This bar distributes 850 A in a dry cabinet at 35 °C. Conductors bolt to its front; insulating supports carry its back. Positions are in mm along one row, from the middle support screw, right positive.

- Countersunk screws, ISO 10642, not proud: M10 at 0, M8 at ±96. Round support seats: 40 and 32 across.
- Bought press nuts, inserted from the back, collars 3 long:
  - M12 at -150, -50, +50: hole 14.5, hexagon 19 across flats, 10 high overall.
  - M8 at ±25, ±75: hole 10, hexagon 13, 6.5 high overall.
- Bolts pull 18.8 kN (M12) and 10.6 kN (M8). Conductors must touch the bar, never a nut.
- A 30 square link palm centred at -150 needs full contact.
- Fault force: 3 kN, spread, along the height.
- Temperature rise: 50 K at most.
- Room: height 45; depth 20 including nuts; right end at +111 at most.
- Yearly need: 3,000.

Temperature rise decides the section. Copper ETP flat, 40 x 10 mm, loses about 13 W at 850 A; over 0.027 m², at 9 W/m²K, that gives about 53 K, 3 K over the limit. Before it is made, the bar as drawn must grow from 10 to 12 mm thick: it then loses about 10.8 W over 0.0285 m², which gives about 42 K, and is 19 mm deep with its M12 nuts, within the 20 mm allowed. The narrowest place, past a 14.5 mm hole, keeps 255 mm². Fault force acts along the stiff 40 mm height.

The left end lies 16 mm beyond the link bolt, so the whole palm bears. The right end is 12 mm past its screw, making 274 mm.

The support seats reach over the M8 hexagons, so those nuts need counterbores. A 16 mm bore clears the 15 mm corners, and a depth of 3.8 mm sinks the 3.5 mm hexagon by 0.3 mm. The collar still ends 3.2 mm under the front. The M12 nuts clear the seats and can stand 7 mm proud, 17 mm deep in all.

Screws get 90 degree cones, 18 and 22.4 mm wide.

Sawn from drawn stock, the bar keeps uncut contact faces; its holes are drilled.

The model, in FreeCAD:

```python
"""Busbar. Bare copper bar. The origin is at the left end of the front face, on the row of holes."""

import math

import FreeCAD as App
import Part
from FreeCAD import Vector

LENGTH, WIDTH, THICK = 274, 40, 10  # flat bar to EN 13601
CENTRE_X = 166
HOLE_PITCH = 25
FIXING_SPAN = 192
FIXING_XS = [CENTRE_X - FIXING_SPAN / 2, CENTRE_X + FIXING_SPAN / 2]
M12_XS = [CENTRE_X + step * HOLE_PITCH for step in (-6, -2, 2)]  # link to the next field, two feeds
M8_XS = [CENTRE_X + step * HOLE_PITCH for step in (-3, -1, 1, 3)]  # outgoing lugs
SINK_ANGLE = 90
FIXING_HOLE, FIXING_SINK = 9, 18  # M8
CENTRE_HOLE, CENTRE_SINK = 11, 22.4  # M10
M12_HOLE = 14.5
M8_HOLE = 10
M8_HEIGHT = 6.5
COLLAR = 3  # length in the hole
RECESS, RECESS_SPARE = 16, 0.3
RECESS_DEPTH = M8_HEIGHT - COLLAR + RECESS_SPARE  # brings the M8 collars nearer the front


def drill(shape, x, diameter, depth=THICK):
    """Cut a round hole of the given depth from the back face."""
    return shape.cut(Part.makeCylinder(diameter / 2, depth, Vector(x, 0, -THICK)))


def countersink(shape, x, hole, sink):
    """Cut a through hole with its countersink in the front face."""
    depth = (sink - hole) / 2 / math.tan(math.radians(SINK_ANGLE / 2))
    cone = Part.makeCone(hole / 2, sink / 2, depth, Vector(x, 0, -depth))
    return drill(shape, x, hole).cut(cone)


bar = Part.makeBox(LENGTH, WIDTH, THICK, Vector(0, -WIDTH / 2, -THICK))
for x in M12_XS:
    bar = drill(bar, x, M12_HOLE)
for x in M8_XS:
    bar = drill(bar, x, M8_HOLE)
    bar = drill(bar, x, RECESS, RECESS_DEPTH)
for x in FIXING_XS:
    bar = countersink(bar, x, FIXING_HOLE, FIXING_SINK)
bar = countersink(bar, CENTRE_X, CENTRE_HOLE, CENTRE_SINK)

result = bar
Part.show(result)
```
